On top of a patrol robot's mast sits a small pod with two cameras and a ring light. This is its lower body, which everything else in the pod is built on.

Datum: the pod's middle, at the top edge of the mast.
- Mast: tube 64 × 22 mm outside, 2 mm wall, its centre 25 mm behind the datum. Its front wall has holes for two 4.2 × 13 tapping screws, 23 mm left and right and 18 mm down. A 5 mm harness comes up inside.
- Cameras: Ø14 barrels, one looking forward and one back, both 20° down.
- Lamp board: ring Ø146/Ø100, four 2.9 screws on Ø112, underside 42 mm up.
- Light ring: 164 mm square with 55 mm corners, from 41 to 59 mm up. A rib inside each corner, 85.2 mm from the pod's middle, centres it on the bowl's posts for the lid.
- Lid: same outline, underside 59 mm up, four 2.9 screws on Ø162.
- Someone may grab the pod with 100 N.
- Indoors; 100 a year.

The bowl has to hold ten screws, two slanted cameras and a plug for the mast, all from one thin shell. Sintering in PA12 makes that in one piece with no tool, and paint gives the finish.

The shell keeps the 164 mm outline at its rim and draws in by 5 mm toward a 3 mm floor; its sides are 2.5 mm. A plug of 59.6 × 17.6 mm reaches 28 mm down into the mast with 0.2 mm play all round. A 30 × 12 mm passage through it takes the harness and leaves solid nylon on both sides for the mast's screws. A pull of 100 N at the lid, 62 mm up, gives about 2.4 MPa at the plug's root. The weak place is the floor round the plug: the same 6200 N mm, half ahead of the plug and half behind, would bend a plain section 59.6 mm wide and 3 mm thick to about 35 MPa. Sintered PA12 breaks at about 48 MPa, so the factor would be only 1.4, where a sharp corner in nylon wants at least 2. The floor therefore has two ribs, 4 mm wide and 12 mm high, 20 mm left and right of the middle, from one camera's block to the other's. They raise the section's modulus from 89 to about 440 mm³ and so bring the stress down to about 7 MPa. A pull to the side presses one rib down and lifts the other with 6200 / 40 = 155 N, 87.5 mm from one block and 37.5 mm from the other. That bends each rib, with its half of the floor, by at most 4070 N mm, or to about 18.5 MPa: a factor of 2.6.

Each camera sits in a 14.2 mm bore through a solid block behind the wall. A cone opens outward from it so that the shell stays out of the view. Four Ø8 posts carry the lamp board. Four longer ones rise past the rim to the lid, so the light ring is not loaded by the lid's screws.

The part in FreeCAD (millimetres):

```python
"""Pod bowl."""

import math
import FreeCAD as App
import Part
from FreeCAD import Vector

MAST = (64, 22)
MAST_Y = 52
MAST_WALL = 2
POD, POD_R, POD_Y, POD_Z = 164, 55, 27, (1699, 1740, 1758, 1761)
X, Y, Z = Vector(1, 0, 0), Vector(0, 1, 0), Vector(0, 0, 1)


def both(half):
    return -half, half


def circle(d, count, start=0):
    return [(d / 2 * math.cos(a), d / 2 * math.sin(a)) for a in (math.radians(start + 360 * k / count) for k in range(count))]


def pos(x, y, z):
    return App.Placement(Vector(x, y, z), App.Rotation())


def facing(way, points):
    """Places whose z points along the way."""
    return [App.Placement(Vector(*p), App.Rotation(Z, way)) for p in points]


class Screws:
    """A set of like screws. Each place is the middle of the face under the head; the thread begins one grip below it."""

    def __init__(self, d, length, grip, places):
        self.d, self.length, self.grip, self.places = d, length, grip, places

    def at(self, frame):
        return Screws(self.d, self.length, self.grip, [frame * place for place in self.places])


POD_AT = pos(0, POD_Y, POD_Z[0])
RING_BOARD = pos(0, 0, 42)
BOARD_T = 1.6
MAST_TOP = Screws(4.2, 13, MAST_WALL + 0.2, facing(-Y, [(x, MAST_Y - MAST[1] / 2, 1681) for x in both(23)]))
RING_FIX = Screws(2.9, 9.5, BOARD_T, facing(Z, [(x, y, BOARD_T) for x, y in circle(112, 4, 45)]))
LID_FIX = Screws(2.9, 13, 3, facing(Z, [(x, y, POD_Z[3] - POD_Z[0]) for x, y in circle(162, 4, 45)]))
POD_CAMERAS = [
    App.Placement(Vector(0, 0, 0), App.Rotation(Z, a)) * App.Placement(Vector(0, 12 - POD / 2, 10), App.Rotation(X, 110))
    for a in (0, 180)
]


def cylinders(places, d, top, bottom):
    """Cylinders between two heights along the z of each place."""
    made = []
    for place in places:
        cylinder = Part.makeCylinder(d / 2, top - bottom)
        cylinder.Placement = place * pos(0, 0, bottom)
        made.append(cylinder)
    return made


def thread(screws):
    """Pilot holes for screws that cut their own thread."""
    return cylinders(screws.places, round(0.78 * screws.d, 1), 0.5 - screws.grip, -screws.length - 1)


def rounded_plate(size, radius, centre):
    """The outline of a plate with round corners."""
    x, y = size[0] / 2 - radius, size[1] / 2 - radius
    corners = ((x, y, 0), (-x, y, 90), (-x, -y, 180), (x, -y, 270))
    arcs = [Part.makeCircle(radius, centre + Vector(u, v, 0), Z, a, a + 90) for u, v, a in corners]
    edges = []
    for arc, following in zip(arcs, arcs[1:] + arcs[:1]):
        edges += [arc, Part.makeLine(arc.valueAt(arc.LastParameter), following.valueAt(following.FirstParameter))]
    return Part.Wire(edges)


def prism(size, radius, y, span):
    plate = Part.Face(rounded_plate(size, radius, Vector(0, y, span[0])))
    return plate.extrude(Vector(0, 0, span[1] - span[0]))


def shell(levels):
    """A loft through the pod's outline at each (z, inset)."""
    return Part.makeLoft(
        [rounded_plate((POD - 2 * inset,) * 2, POD_R - inset, Vector(0, 0, z)) for z, inset in levels], True, True
    )


POD_TOP = [z - POD_Z[0] for z in POD_Z]

spigot = (MAST[0] - 2 * MAST_WALL - 0.4, MAST[1] - 2 * MAST_WALL - 0.4)
bowl = shell(((0, 5), (8, 1.5), (18, 0), (POD_TOP[1], 0)))
bowl = bowl.cut(shell(((3, 6.5), (9, 4), (18, 2.5), (POD_TOP[1], 2.5))))

# a scoop round each camera
bowl = bowl.fuse([Part.makeBox(46, 17, 24, Vector(-23, y - 17 / 2, 1)) for y in both(POD / 2 - 11)]).removeSplitter()
for place in POD_CAMERAS:
    cone = Part.makeCone(14, 22, 16)
    cone.Placement = place * pos(0, -5, 0)
    bowl = bowl.cut(cone)
bowl = bowl.cut(cylinders(POD_CAMERAS, 14.2, 1, -16))

bowl = bowl.fuse(prism(spigot, 1.5, MAST_Y - POD_Y, (-28, 1))).removeSplitter()
bowl = bowl.cut(prism((30, 12), 3, MAST_Y - POD_Y, (-29, 4)))

# ribs that stiffen the floor round the plug, from one camera's block to the other's
bowl = bowl.fuse([Part.makeBox(4, 126, 13, Vector(x - 2, -63, 2)) for x in both(20)]).removeSplitter()

bowl = bowl.fuse(cylinders(RING_FIX.at(RING_BOARD).places, 8, -BOARD_T, -BOARD_T - 40)).removeSplitter()
bowl = bowl.fuse(cylinders(LID_FIX.places, 8, -LID_FIX.grip, 2 - POD_TOP[3])).removeSplitter()
bowl = bowl.cut(thread(RING_FIX.at(RING_BOARD)))
bowl = bowl.cut(thread(LID_FIX))
bowl = bowl.cut(thread(MAST_TOP.at(POD_AT.inverse())))

result = bowl.removeSplitter()
Part.show(result)
```
